A robot's moving beam carries a rail and lead screw over open samples. They need a lid, to keep drips and fingers off the screw and grease off the deck.

Datum: top edge of the beam plate's outer face, at its front end; x outward, y to the rear, z up.
- M3 threads in the outer face at y = 55 and 375, z = -12.
- The plate is 10 thick; the mechanism lies on its far side, out to a side panel whose outer face is at x = -54 and whose top edge is at z = -18. The lead screw is 8 thick, with its axis at x = -32, z = -14.
- A moving arm passes out over that panel, its top at z = -2. A cable clip on its rear face reaches up to z = 0.5, from x = -61 to -53. Both must run the whole length freely.
- The pipetting head travels beside the beam at x = -59.
- A fixed wall crosses at y = 420.
- A cap slips over the beam's front end and the lid, back to y = 11. Its inside reaches from x = -54.8 to 2, and up to z = 5.5.
- A hand wiping it may press 20 N on its free edge.
- Visible, wiped with alcohol; 300 a year.

One bend makes the whole lid: a top face 55.5 mm wide and a 25 mm lip that screws to the beam's outer face. It is 1.5 mm DC01, laser cut, bent at a 1.5 mm inside radius and powder coated to stand wiping.

The side toward the head has no lip, because the moving arm comes out there. That leaves a slot 21.5 mm high above the side panel, with the screw only 18 mm inside: the lid keeps fingers off the screw from above, but not from this side. The arm needs the slot, so no lip can close it; the beam's two motors, which turn this screw and move the beam, must have no power while the robot's door is open. The control board's designer is asked to feed their drivers from the 24 V door-shut line, which also feeds the UV lamp. The door sensor should work that line's switch directly, not through software, and the switch must carry 4 A more: two motors with two coils each, at 1 A a coil. A finger can then still touch the screw from this side, but no motor turns it. The model has nothing yet that cuts the motors' power, and this must be settled before the lid is made.

The top's underside is 3.5 mm above the plate, 5.5 mm above the arm and 3 mm above the arm's cable clip. Its free edge ends flush with the side panel, 5 mm from the passing head.

That edge overhangs the plate's outer face by 54 mm. If only 100 mm of its length carries a 20 N press, the top bends by 20 × 54³ / (3 × 210,000 × 28) = 0.18 mm. Only two screws, 320 mm apart, hold the lip, so a press midway also twists the lid. Each half takes 540 N mm over 160 mm, and the section's torsion constant is 79 × 1.5³ / 3 = 89 mm⁴: it turns 540 × 160 / (80,000 × 89) = 0.012 rad, which is 0.66 mm at the edge. In all the edge sinks about 0.8 mm, well short of the 3 mm to the clip.

It is 416 mm long and stops 4 mm short of the fixed wall. Two 3.4 mm holes in the lip take the M3 screws.

CAD program (build123d, mm):

```python
"""Beam roof. The brief's datum lies at x = 240, y = -175, z = 404 here; the axes point the same ways."""

from collections import namedtuple
from build123d import *

X, Y, Z = Vector(1, 0, 0), Vector(0, 1, 0), Vector(0, 0, 1)
DOWN = (Align.CENTER, Align.CENTER, Align.MAX)
CUT, SIDES = Mode.SUBTRACT, (-1, 1)
FRONT = -322
SKIN = 4
WAIST = 195
NOSE_UP, RAKE, WAIST_HEIGHT = 4, 9, 208
SHELL = Pos(0, FRONT, WAIST_HEIGHT) * Rot(-NOSE_UP, 0, 0) * Pos(0, -FRONT, -WAIST)
FACE_IN_SHELL = Pos(0, FRONT, WAIST) * Rot(90 - RAKE, 0, 0)
FACE = SHELL * FACE_IN_SHELL
RECESS_LOW = -114
SCREEN_TILT = 23
SCREEN_IN_FACE = Pos(0, RECESS_LOW, -2) * Rot(-SCREEN_TILT, 0, 0) * Pos(0, 57)
SCREEN = FACE * SCREEN_IN_FACE
INSERT_L = 8
SHEET = 2
WALL_X = 315
FLOOR = 70
OUTER_X = WALL_X + SHEET
DECK = 188
DECK_T = 6
BACK = 245
UNDER = DECK - DECK_T
CEILING, PANEL_Y = 540, 348  # in SHELL
SUPPLY = Pos(175, 175, FLOOR) * Rot(0, 0, 180)
BOARD = Pos(-190, 150, FLOOR + 8)
BOARD_HOLES = [(x, y) for x in (-94, 0, 94) for y in (-74, 74)] + [(94, 47)]
LIGHT = SHELL * Pos(0, -120, CEILING - 8) * Rot(180, 0, 0)
LIGHT_HOLES = [(x, 0) for x in (-190, -76, 76, 190)]
UV_LAMP = SHELL * Pos(45, -170, CEILING) * Rot(180, 0, 0)
INLET = SHELL * Pos(90, PANEL_Y, 160) * Rot(-90, 0, 0) * Rot(0, 0, 180)
EARTH, PANEL_EARTH = Pos(110, 290, FLOOR), SHELL * Pos(140, PANEL_Y - SHEET, 160) * Rot(90, 0, 0) * Rot(0, 0, 90)
ARM_X = 339
CYCLER, STRIP, CHIP = Pos(-61, -11, DECK), Pos(67, -107, DECK), Pos(-54, -163, DECK)
RECOVERY = [Pos(165, -42, DECK), Pos(165, -170, DECK)]
SPINDLES = [*RECOVERY, CHIP]
NESTS = [Pos(-228, 88, DECK), Pos(113, 88, DECK)]
BAYS = [Pos(-232, -43, DECK), Pos(-232, -155, DECK)]
NEST_H = 13
BAY_H = 26
STAND_H = 30
RETAINER_T = 2
BLOCK_FLANGE = 3
PELTIER_T = 4
SINK_BASE = 10
DISC_T = 0.4
BLOCK_FOOT = -DECK_T - RETAINER_T - BLOCK_FLANGE
SINK_TOP = BLOCK_FOOT - PELTIER_T
HOOD_TRAVEL = 112
HOOD_SIZE = (190, 100)
HOOD_LOW = 10
HOOD_H = 22.5
HOOD = CYCLER * Pos(0, HOOD_TRAVEL, HOOD_LOW)
CAM_X = 69
BOWL_T = 1.2
BOWL_FOOT = -64
MOUNT_T = 4
MOUNT = DECK + BOWL_FOOT - MOUNT_T
DAMPERS = [(-135, -205), (-135, -120), (250, -205), (250, 5), (85, 15)]
LID_PIN = 5
RECOVERY_EARS = (-50, 50)
RECOVERY_HINGE, CHIP_HINGE = Pos(241, -106, DECK + LID_PIN), CHIP * Pos(80, 0, LID_PIN)
TIP_HINGE = NESTS[0] * Pos(0, 50, NEST_H + LID_PIN) * Rot(0, 0, 90)
HINGES = [*(RECOVERY_HINGE * Pos(0, y) for y in RECOVERY_EARS), CHIP_HINGE, TIP_HINGE]


def frame(origin, z, x=None):
    return Location(Plane(origin=origin, x_dir=x, z_dir=z))


def seats(way, points, within=Location()):
    """Places for screws whose heads look along way."""
    return [within * frame(p, way) for p in points]


def tipped(y, z):
    """A point of the housing's side view, on the level chassis."""
    return tuple((SHELL * Pos(0, y, z)).position)[1:]


def both_sides(x, points, inward=False):
    return [frame((s * x, *p), X * (-s if inward else s)) for s in SIDES for p in points]


def square(a, b, z=0):
    return [(x * a / 2, y * b / 2, z) for x in SIDES for y in SIDES]


Rail = namedtuple("Rail", "width height total gap car_w car_l holes pitch seat")
RAIL_9 = Rail(9, 6.5, 10, 2, 20, 28.9, (10, 15), 20, 3)
RAIL_12 = Rail(12, 8, 13, 3, 27, 34.7, (15, 20), 25, 3.5)
RAIL_15 = Rail(15, 10, 16, 4, 32, 58.8, (25, 25), 40, 5.5)


class Guide:
    """A miniature ball rail. place lies on its seat under the carriage, with x along the travel."""

    def __init__(self, rail, place, travel, length, side=1):
        self.rail, self.place, self.travel, self.length = rail, place, travel, length
        self.middle = place * Pos(sum(travel) / 2, 0)
        count = int((length - 10) // rail.pitch) + 1
        self.holes = [((k - (count - 1) / 2) * rail.pitch, 0, rail.seat) for k in range(count)]
        self.screws = seats(Z, self.holes[::2], self.middle)
        reach, beside = rail.car_l / 2 + 4.25, side * (rail.width / 2 + 4.75)  # M5 heads end the travel
        self.stops = seats(Z, [(travel[0] - reach, beside, 0), (travel[1] + reach, beside, 0)], place)
        self.sensors = [place * Pos(end, -beside) * Rot(0, 0, turn) * Pos(rail.car_l / 2 + 0.8, 0) for end, turn in zip(travel, (180, 0))]
        self.off_screws = (self.middle * Pos(self.holes[1][0], 0)).position - place.position

    def carried(self, thickness):
        return seats(Z, square(*self.rail.holes, self.rail.total + thickness), self.place)


class Drive:
    """A NEMA 17 lead screw motor. place is its flange, with z along the screw; its nut seats reach further on."""

    def __init__(self, place, reach, body, length, lead):
        self.place, self.body, self.length, self.lead = place, body, length, lead
        self.nut = place * Pos(0, 0, reach)
        self.nut_screws = seats(-Z, [(s * 8, 0, -3.5) for s in SIDES], self.nut)
        self.name = f"lead screw stepper motor 17 x {body}, Tr8 x {lead}, {length} long"

    def screws(self, thickness):
        return seats(Z, square(31, 31, thickness), self.place)

    def feet(self, stand):
        return seats(-Y, [(s * 14, stand - BRACKET_T, 16) for s in SIDES], self.place)


X_TRAVEL, Y_TRAVEL, Z_TRAVEL, MAGNET_TRAVEL = (-384, 61), (-335, 0), (-100, 0), (-81, 0)
PLATE_T, BRACKET_T, STAND, X_STAND = 10, 3, 26, 41
X_FACE, SADDLE_X, SADDLE_LEFT, X_RAILS, X_SCREW_Z = 312, 190, 156, (258, 347), 303
SADDLE_BACK = X_FACE - RAIL_15.total
SADDLE_FRONT = SADDLE_BACK - PLATE_T
BEAM_X = 230
BEAM_FRONT = -175
Y_RAIL_Z = 358
Y_SCREW = (208, 390)
BEAM_RIGHT, STEADY_REACH = BEAM_X + PLATE_T, BEAM_X + PLATE_T / 2 - Y_SCREW[0]
CASE_X = 186
CASE_LOW = 243
CASE_HIGH = 409
CASE_T = 1.5
BAND_TOP = 302
CASE_BACK = 241
HEAD_FACE = 180
HEAD_T = 8
HEAD_TOP = 486
SLIDER_BACK = 222
HEAD_BACK = HEAD_FACE + HEAD_T
NOZZLE = Pos(104, 140, 276)  # the end of the tip cone; the pipettor's heights count from here
BARREL_L = 62
SHELF_T = 8.5
PUMP_SEAT = 136
CAMERA = frame((104, HEAD_BACK, 336), Y, X)
X_GUIDES = [Guide(RAIL_15, frame((SADDLE_X, X_FACE, z), -Y, X), X_TRAVEL, 510, s) for z, s in zip(X_RAILS, (1, -1))]
Y_GUIDE = Guide(RAIL_15, frame((BEAM_X, (HEAD_BACK + SLIDER_BACK) / 2, Y_RAIL_Z), -X, Y), Y_TRAVEL, 400)
Z_GUIDE = Guide(RAIL_12, frame((NOZZLE.position.X, HEAD_FACE, 446), -Y, Z), Z_TRAVEL, 135)
HOOD_GUIDES = [Guide(RAIL_9, CYCLER * frame((s * 84, HOOD_TRAVEL, 0), Z, Y), (-HOOD_TRAVEL, 0), 145, -s) for s in SIDES]
MAGNET_GUIDE = Guide(RAIL_9, frame((38, 10, UNDER), -Z, Y), MAGNET_TRAVEL, 145)
X_DRIVE = Drive(frame((-256, X_FACE - X_STAND, X_SCREW_Z), X, -Z), SADDLE_LEFT + 256, 48, 570, 8)
Y_DRIVE = Drive(frame((Y_SCREW[0], SADDLE_BACK, Y_SCREW[1]), -Y, -Z), SADDLE_BACK - SLIDER_BACK, 40, 480, 8)
Z_DRIVE = Drive(frame((152, HEAD_FACE - STAND, 316), Z, X), 124, 34, 150, 2)
HOOD_DRIVE = Drive(frame((CYCLER.position.X, 190, UNDER - STAND), -Y, X), 29, 34, 150, 2)
MAGNET_DRIVE = Drive(frame((MAGNET_GUIDE.place.position.X, 88, UNDER - STAND), -Y, X), 42, 34, 150, 2)
STEADIES = [frame((WALL_X, X_FACE - X_STAND, X_SCREW_Z), -X, Y), frame((Y_SCREW[0], BEAM_FRONT, Y_SCREW[1]), -Y, X)]
CLIPS = {
    "Large": {"base": frame((-5, 292, FLOOR), Z, X), "saddle": frame((166, SADDLE_BACK, 234), Y, X), "tray mouth": frame((220, 224, CASE_LOW + CASE_T), Z, Y),
              "tray": frame((220, 74, CASE_LOW + CASE_T), Z, Y), "slider": frame((220, 196, 328), -Z, -Y), "slot": frame((183, SLIDER_BACK, 391.5), Y, -X),
              "head": frame((112, HEAD_BACK, 384), Y, Z)},
    "Medium": {"cycler": frame((-162, 15, UNDER), -Z, Y), "peltier": frame((-135, -78, UNDER), -Z, X), "magnet": frame((10, 150, UNDER), -Z, X)},
    "Small": {"y motor": frame((212, SADDLE_FRONT, 318), -Y, Z), "pump": frame((86, HEAD_FACE + HEAD_T / 2, 420), -X, Z), "z sensor": frame((92, HEAD_BACK, 440), Y, Z),
              "hood": HOOD * frame((-7, 55, -24), -X, Z), "loop": frame((-125, 116, UNDER), -Z, X), "stand": frame((70, 45, UNDER), -Z, Y)}}
Fix = namedtuple("Fix", "head d length places")
FIX = {
    "base": Fix("Button", 4, 8, both_sides(OUTER_X, [(y, FLOOR + 11) for y in (-215, 40, 295)])),
    "deck rails": Fix("Button", 4, 8, both_sides(OUTER_X, [(y, UNDER - 13) for y in (-160, 0, 160)])),
    "back wall": Fix("Button", 4, 8, both_sides(OUTER_X, [(BACK + 10, z) for z in (215, 480)])),
    "ceiling": Fix("Button", 4, 8, both_sides(OUTER_X, [tipped(y, CEILING - 11) for y in (-165, 70, 300)])),
    "rear panel": Fix("Button", 4, 8, both_sides(OUTER_X, [tipped(PANEL_Y - 13, z) for z in (225, 500)])),
    "deck": Fix("Button", 4, 12, seats(Z, [(s * 301, y, DECK) for s in SIDES for y in (-222, 0, 222)])),
    "upper covers": Fix("Button", 4, 8, both_sides(WALL_X, [tipped(*p) for p in ((-170, 428), (-178, 328), (200, 428), (200, 260))], True)),
    "lower covers": Fix("Button", 4, 8, both_sides(WALL_X, [tipped(*p) for p in ((-120, 150), (-120, 105), (265, 175), (265, 130))], True)),
    "chin": Fix("Button", 4, 8, both_sides(WALL_X, [tipped(-278, 135), tipped(-283, 105)], True)),
    "door": Fix("Button", 4, 8, both_sides(ARM_X, [tipped(*p) for p in ((-222, 490), (-242, 360), (-261, 240))], True)),
    "top cover": Fix("Button", 4, 8, seats(-Z, [(s * 270, y, CEILING) for s in SIDES for y in (-70, 60)], SHELL)),
    "screen": Fix("Button", 4, 8, seats(-Z, square(184, 70, -SKIN - INSERT_L - 2), SCREEN)),
    "supply": Fix("Button", 4, 5, seats(-Z, square(150, 50, -SHEET), SUPPLY)),
    "fan": Fix("Cap", 4, 45, seats(Z, square(105, 105, FLOOR - DECK + 38), CYCLER)),
    "board": Fix("Button", 3, 6, seats(Z, [(*p, 1.6) for p in BOARD_HOLES], BOARD)),
    "light": Fix("Button", 3, 6, seats(Z, [(*p, 1.6) for p in LIGHT_HOLES], LIGHT)),
    "uv lamp": Fix("Button", 3, 6, seats(Z, [(s * 26, 0, 2) for s in SIDES], UV_LAMP)),
    "inlet": Fix("Cap", 3, 8, seats(Z, [(s * 20, 0, 3) for s in SIDES], INLET)),
    "earth": Fix("Button", 4, 16, seats(-Z, [(0, 0, -SHEET)], EARTH)),
    "panel earth": Fix("Button", 4, 16, seats(-Z, [(0, 0, -SHEET)], PANEL_EARTH)),
    "dampers": Fix("Cap", 6, 10, seats(Z, [(*p, MOUNT + MOUNT_T) for p in DAMPERS])),
    "posts": Fix("Cap", 6, 10, seats(-Z, [(*p, FLOOR - SHEET) for p in DAMPERS])),
    "spindles": Fix("Cap", 3, 10, [p for s in SPINDLES for p in seats(Z, square(22, 22, BOWL_FOOT + BOWL_T), s)]),
    "stack": Fix("Cap", 4, 25, seats(-Z, square(140, 76, SINK_TOP - SINK_BASE - 2 * DISC_T), CYCLER)),
    "cams": Fix("Cap", 3, 12, seats(-Z, [(s * CAM_X, y, -DECK_T) for s in SIDES for y in (58, 72)], CYCLER)),
    "hood rails": Fix("Cap", 3, 8, [p for g in HOOD_GUIDES for p in g.screws]),
    "hood stops": Fix("Cap", 5, 5, HOOD_GUIDES[1].stops),
    "hood": Fix("Button", 3, 25, [p for g in HOOD_GUIDES for p in g.carried(HOOD_H)]),
    "hood arm": Fix("Cap", 3, 16, seats(Y, [(0, HOOD_SIZE[1] / 2 + PLATE_T, z) for z in (5, 14)], HOOD)),
    "hood bracket": Fix("Button", 4, 8, HOOD_DRIVE.feet(STAND)),
    "hood motor": Fix("Button", 3, 6, HOOD_DRIVE.screws(BRACKET_T)),
    "hood nut": Fix("Cap", 3, 10, HOOD_DRIVE.nut_screws),
    "magnet rail": Fix("Cap", 3, 8, MAGNET_GUIDE.screws),
    "magnet stops": Fix("Cap", 5, 5, MAGNET_GUIDE.stops),
    "carrier": Fix("Cap", 3, 30, MAGNET_GUIDE.carried(27.5)),
    "magnet bracket": Fix("Button", 4, 8, MAGNET_DRIVE.feet(STAND)),
    "magnet motor": Fix("Button", 3, 6, MAGNET_DRIVE.screws(BRACKET_T)),
    "magnet nut": Fix("Cap", 3, 10, MAGNET_DRIVE.nut_screws),
    "stand": Fix("Cap", 4, 35, seats(-Z, [(3, s * 80, -DECK_T - STAND_H) for s in SIDES], STRIP)),
    "bays": Fix("Cap", 3, 30, [p for b in BAYS for p in seats(-Z, square(60, 100, -DECK_T - BAY_H), b)]),
    "hinges": Fix("Cap", 3, 12, [p for h in HINGES[:3] for p in seats(-Z, [(9.5, s * 9, -LID_PIN - DECK_T) for s in SIDES], h)]),
    "tip hinge": Fix("Button", 3, 25, seats(-Z, [(9.5, s * 9, -LID_PIN - NEST_H - DECK_T) for s in SIDES], TIP_HINGE)),
    "nests": Fix("Cap", 3, 12, [p for n in NESTS for p in seats(-Z, [(s * 45, s * 54, -DECK_T) for s in SIDES], n)]),
    "x plate": Fix("Button", 5, 12, both_sides(OUTER_X, [(X_FACE + PLATE_T / 2, z) for z in (252, 303, 353)])),
    "x rails": Fix("Cap", 3, 12, [p for g in X_GUIDES for p in g.screws]),
    "x stops": Fix("Cap", 5, 6, X_GUIDES[1].stops),
    "saddle": Fix("Cap", 3, 14, [p for g in X_GUIDES for p in g.carried(PLATE_T)]),
    "x block": Fix("Button", 4, 16, seats(Y, [(SADDLE_LEFT + 17, SADDLE_BACK, X_SCREW_Z + s * 10) for s in SIDES])),
    "x bracket": Fix("Button", 4, 8, X_DRIVE.feet(X_STAND)),
    "x motor": Fix("Button", 3, 6, X_DRIVE.screws(BRACKET_T)),
    "x nut": Fix("Cap", 3, 10, X_DRIVE.nut_screws),
    "x steady": Fix("Button", 4, 16, seats(Z, [(STEADY_REACH, s * 8, PLATE_T) for s in SIDES], STEADIES[0])),
    "x sensor": Fix("Cap", 3, 12, seats(Z, [(11, 0, 6)], X_GUIDES[0].sensors[0])),
    "beam": Fix("Cap", 5, 20, seats(Y, [(BEAM_X + PLATE_T / 2, SADDLE_BACK, z) for z in (274, 382, 397)])),
    "y rail": Fix("Cap", 3, 12, Y_GUIDE.screws),
    "y stops": Fix("Cap", 5, 6, Y_GUIDE.stops),
    "slider": Fix("Cap", 3, 16, Y_GUIDE.carried(12.5)),
    "y motor": Fix("Cap", 3, 14, Y_DRIVE.screws(PLATE_T)),
    "y nut": Fix("Cap", 3, 10, Y_DRIVE.nut_screws),
    "y steady": Fix("Button", 4, 16, seats(Z, [(STEADY_REACH, s * 8, PLATE_T) for s in SIDES], STEADIES[1])),
    "y sensor": Fix("Cap", 3, 12, seats(Z, [(11, 0, 6)], Y_SENSOR := frame((BEAM_X, 229, Y_RAIL_Z - 16.8), -X, -Z))),
    "beam roof": Fix("Button", 3, 6, seats(X, [(BEAM_RIGHT + CASE_T, y, 392) for y in (-120, 200)])),
    "beam tray": Fix("Button", 3, 6, seats(X, [(BEAM_RIGHT + CASE_T, y, 258) for y in (-120, 200)])),
    "beam side": Fix("Button", 3, 6, seats(-X, [(CASE_X, y, BAND_TOP + 6) for y in (-120, 30, 110)])),
    "beam cap": Fix("Button", 3, 12, seats(X, [(BEAM_RIGHT + 5, BEAM_FRONT + 6, z) for z in (285, 330)])),
    "head": Fix("Button", 4, 16, seats(-Y, [(x, HEAD_FACE, 394.5) for x in (138, 168)])),
    "head cover": Fix("Button", 3, 12, seats(Z, [(x, HEAD_FACE + HEAD_T / 2, HEAD_TOP) for x in (128, 165)])),
    "z rail": Fix("Cap", 3, 10, Z_GUIDE.screws),
    "z stops": Fix("Cap", 5, 6, Z_GUIDE.stops),
    "z slide": Fix("Button", 3, 12, Z_GUIDE.carried(9)),
    "z arm": Fix("Cap", 3, 35, seats(-X, [(-14, 22.5, z) for z in (170, 185)], NOZZLE)),
    "z bracket": Fix("Button", 4, 8, Z_DRIVE.feet(STAND)),
    "z motor": Fix("Button", 3, 6, Z_DRIVE.screws(BRACKET_T)),
    "z nut": Fix("Cap", 3, 10, Z_DRIVE.nut_screws),
    "z sensor": Fix("Cap", 3, 12, seats(Z, [(11, 0, 6)], Z_GUIDE.sensors[1])),
    "pump": Fix("Cap", 2.5, 10, seats(-Z, square(23, 23, PUMP_SEAT - 7), NOZZLE)),
    "barrel": Fix("Cap", 3, 12, seats(Z, [(s * 8, 0, BARREL_L + SHELF_T) for s in SIDES], NOZZLE)),
    "camera": Fix("Cap", 3, 8, seats(Z, [(s * 12, -16, 3) for s in SIDES], CAMERA)),
    **{f"{name} clip": Fix("Button", 3, 6, [place * Pos(0, 0, 2)]) for places in CLIPS.values() for name, place in places.items()},
}
CLEARANCE = {2.5: 2.9, 3: 3.4, 4: 4.5, 5: 5.5, 6: 6.6}


def folded(plane, outside, low, high, t=SHEET):
    """Sheet bent square at an inside radius of t; outside runs anticlockwise round its outer faces."""
    ends = [Vector(p) for p in outside]
    normals = [Z.cross(b - a).normalized() * t for a, b in zip(ends, ends[1:])]
    inside = [p + a + b for p, a, b in zip(ends, [Vector(), *normals], [*normals, Vector()])]
    with BuildSketch(plane.offset(low)) as section:
        Polygon(*ends, *inside[::-1], align=None)
        for corners, r in ((inside, t), (ends, 2 * t)):
            fillet([v for v in section.vertices() if any((Vector(v) - c).length < 0.01 for c in corners[1:-1])], r)
    extrude(section.sketch, high - low, dir=plane.z_dir)


def bore(places, d, depth, within=Location()):
    with Locations([within.inverse() * p for p in places]):
        Cylinder(d / 2, depth, align=DOWN, mode=CUT)


def clear(*names, within=Location()):
    for fix in map(FIX.get, names):
        bore(fix.places, CLEARANCE[fix.d], fix.length, within)


with BuildPart() as part:
    folded(Plane.XZ, [(BEAM_RIGHT + CASE_T, 384), (BEAM_RIGHT + CASE_T, CASE_HIGH), (CASE_X, CASE_HIGH)], -CASE_BACK, -BEAM_FRONT, CASE_T)
    clear("beam roof")

result = part.part
```
